- Purpose: turns a walking toy's crankshaft, and lets go when a child holds the legs.
- It must carry 50 mN m and slip below 70. The stalled motor would bring 200.
- Datum: the face of the output gear that this piece drives. The gear is acetal, 2.5 mm thick, free on the shaft's axis, and its face may be shaped to match.
- Shaft: 3 mm steel, knurled here, with a 7 mm collar whose face is 5.8 mm from the datum, on the gear's side.
- A coil spring, 6.4 outside and 5.2 inside, sits between collar and gear, in a recess 0.7 deep in the gear's far side. It gives 12 N at its fitted length of 4.0 and 3.3 N more per mm.
- Behind the datum, another gear turns on the shaft from 1.6 mm on.
- Greased, in a closed box. 200,000 a year.

The spring already pushes the gear along the shaft, so a face clutch needs only ridges. This hub has six, 0.5 mm high with flanks of 33 degrees. To slip, the gear must climb them, which raises the spring to 12 + 0.5 × 3.3 = 13.7 N. The ridges have parallel sides, so as the gear turns it bears on their outer ends, 4.6 mm from the axis. Greased friction adds about 10 degrees to the flank. Flanks of 40 degrees would take 13.7 × 4.6 × tan 50° = 75 mN m, which is 5 over the limit; those of 33 degrees take 13.7 × 4.6 × tan 43° = 59 mN m. The spring's end rubs too, 2.9 mm from the axis, and adds 13.7 × 2.9 × tan 10° = 7 mN m. So the clutch slips at 66 mN m, 4 below the limit. The gear's grooves need the same flanks of 33 degrees, which I ask of its designer. Friction is the uncertain part, so the torque has to be tested, dry as well.

I mould it in PA6, because nylon slides better on acetal than acetal on itself. The disc is 1.4 thick and clears the gear behind by 0.2.

A 4.8 mm sleeve runs on through gear and spring. It carries the gear, and it meets the collar when the hub is pressed home, so the spring's length is set without measuring. The 2.94 bore grips the knurl.

CAD program (CadQuery, mm):

```python
"""Clutch hub. Pressed onto the crankshaft's knurl, until its sleeve meets the collar.
The shaft lies along x. The datum, the gear's face, is at x = 0.1, and the gear lies toward +x."""

import math
import cadquery as cq

PIN_DRAFT = 0.55
WHEEL_X = [(-7, -4.7), (-4.3, -2), (0.1, 2.6)]
CRANKSHAFT_D = 3
PRESS = 0.06
CLUTCH_BACK, CLUTCH_X, CLUTCH_D, SLEEVE_D, CLUTCH_TEETH, CLUTCH_H, CLUTCH_FLANK = -1.3, WHEEL_X[2][0], 9.6, 4.8, 6, 0.5, 33
SPRING_X = 1.9
SPRING_L = 4


def clutch_teeth():
    """Radial ridges, nylon in acetal and greased, which by calculation ride out of their grooves at 66 mN m; run dry, with 20 degrees of friction, at 98, half the motor's stall."""
    top, foot = 0.3, 0.3 + (CLUTCH_H + 0.1) / math.tan(math.radians(CLUTCH_FLANK))  # roots 0.1 deep stay inside the disc's rim
    ridge = [(CLUTCH_X - 0.1, -foot), (CLUTCH_X + CLUTCH_H, -top), (CLUTCH_X + CLUTCH_H, top), (CLUTCH_X - 0.1, foot)]
    start, end = SLEEVE_D / 2 - 0.3, CLUTCH_D / 2 - 0.2
    tooth = cq.Workplane("XY").workplane(offset=start).polyline(ridge).close().extrude(end - start)
    return [tooth.rotate((0, 0, 0), (1, 0, 0), 360 * k / CLUTCH_TEETH) for k in range(CLUTCH_TEETH)]


sleeve_end = SPRING_X + SPRING_L
sleeve_tip_r = SLEEVE_D / 2 - (sleeve_end - CLUTCH_X) * math.tan(math.radians(PIN_DRAFT))
bore_r = (CRANKSHAFT_D - PRESS) / 2
lead_in = 0.3  # chamfer at the mouth of the bore

# half section: x along the shaft, y the radius
hub = (
    cq.Workplane("XY")
    .polyline([
        (CLUTCH_BACK, bore_r),
        (CLUTCH_BACK, CLUTCH_D / 2),
        (CLUTCH_X, CLUTCH_D / 2),
        (CLUTCH_X, SLEEVE_D / 2),
        (sleeve_end, sleeve_tip_r),
        (sleeve_end, bore_r + lead_in),
        (sleeve_end - lead_in, bore_r),
    ])
    .close()
    .revolve(360, (0, 0, 0), (1, 0, 0))
)
for tooth in clutch_teeth():
    hub = hub.union(tooth)

result = hub
```
